In a pipette's counter, a small pinion passes the carry from one number ring to the next. There are two carries per pipette, so 10,000 pinions a year.

It turns on a 1.5 mm steel axle, 10.5 mm from the rings' axis. Heights count from the lower ring's underside:
- up to 5.3 mm, the lower ring's drum, 16.2 mm across
- 5.3 to 6.4 mm, its locking rim, 15.9 mm across, with one gap
- 5.3 to 7.5 mm, two carry teeth at that gap, 18° apart
- 7.5 to 8.7 mm, the upper ring's 20 teeth, module 0.75 and 20°
- from 8.7 mm, the upper drum, 16.2 mm across

The upper ring must move a tenth of a turn per turn of the lower, and stay locked in between. The rings can rise 0.3 mm. The frame supports the first pinion at 3.7 mm, and the second stands on it, 7.5 mm higher. Loads are only friction. The counter is steamed at 121 °C.

A tenth of a turn is two of the upper ring's 20 teeth, so the pinion has eight teeth and moves two at a time, a quarter turn.

Every other tooth is long. These four start at 5.8 mm and lie against the locking rim, which stops the pinion until the gap comes round. The short ones start at 6.9 mm and pass over the rim. Both starts leave 0.5 mm of room below, so a ring that rises 0.3 mm doesn't rub. All teeth end at 8.4 mm: 0.9 mm into the upper gear and 0.3 mm under its drum.

The hub is 7.5 mm long, which spaces the second pinion without a washer. At 3.4 mm across it clears the drums by 0.7 mm. The bore leaves 0.06 mm a side on the axle.

PEEK keeps such small teeth stiff through steam and wears little on steel. The mould parts through the short teeth and needs no slides.

The model, in OpenSCAD:

```openscad
// Carry pinion. Its underside is at z = 0, which is 3.7 mm above the lower ring's underside.

$fn = 96;

MODULE = 0.75;
PINION_TEETH = 8;
BACKLASH = 0.3;
WHEEL_PLAY = 0.06;
AXLE_D = 1.5;
RING_PITCH = 7.5;
GEAR_TOP = 1.2;
DRUM_TOP = 5.3;
RIM_TOP = 6.4;
PINION_H = 3.7;
PINION_TIP = 3.75;
PINION_ROOT = 2.05;
PINION_HUB_D = 3.4;
PINION_GAP = 0.3;
RING_LIFT = 0.5; // room under the pinion's teeth, as the rings can rise 0.3 mm
eps = 0.01;

// Points of the arc from a through b to c.
function arc(a, b, c, steps = 12) =
    let (
        u = b - a,
        v = c - a,
        centre = a + [v.y * (u * u) - u.y * (v * v), u.x * (v * v) - v.x * (u * u)] / (2 * cross(u, v)),
        r = norm(a - centre),
        from = atan2(a.y - centre.y, a.x - centre.x),
        to = atan2(c.y - centre.y, c.x - centre.x)
    )
    [for (i = [0:steps]) let (t = from + (to - from) * i / steps) centre + r * [cos(t), sin(t)]];

// A root circle with involute teeth at the given angles.
module teeth(count, root, tip, angles, pressure = 20, backlash = BACKLASH) {
    pitch = MODULE * count / 2;
    base = pitch * cos(pressure);
    foot = min(root, base) - 0.1;

    function involute(at) = let (a = acos(min(base / at, 1))) tan(a) * 180 / PI - a;
    function flank(r) =
        let (angle = (PI * MODULE - backlash) / 4 / pitch * 180 / PI + involute(pitch) - involute(r))
        r * [cos(angle), sin(angle)];

    side = concat([flank(foot)], arc(flank(base), flank((base + tip) / 2), flank(tip)));
    other_side = [for (i = [len(side) - 1:-1:0]) [side[i].x, -side[i].y]];

    circle(root);
    for (angle = angles)
        rotate(angle)
            polygon(concat(side, other_side));
}

step = 360 / PINION_TEETH;
top = RING_PITCH + GEAR_TOP - PINION_GAP - PINION_H;

difference() {
    union() {
        cylinder(d = PINION_HUB_D, h = RING_PITCH);
        for (tier = [[DRUM_TOP, 2], [RIM_TOP, 1]]) { // every other tooth is long, and rests on the rim
            low = tier[0] + RING_LIFT - PINION_H;
            translate([0, 0, low])
                linear_extrude(top - low)
                    teeth(PINION_TEETH, PINION_ROOT, PINION_TIP, [for (k = [1:tier[1]:PINION_TEETH]) step * k]);
        }
    }
    translate([0, 0, -eps])
        cylinder(r = AXLE_D / 2 + WHEEL_PLAY, h = RING_PITCH + 2 * eps);
}
```
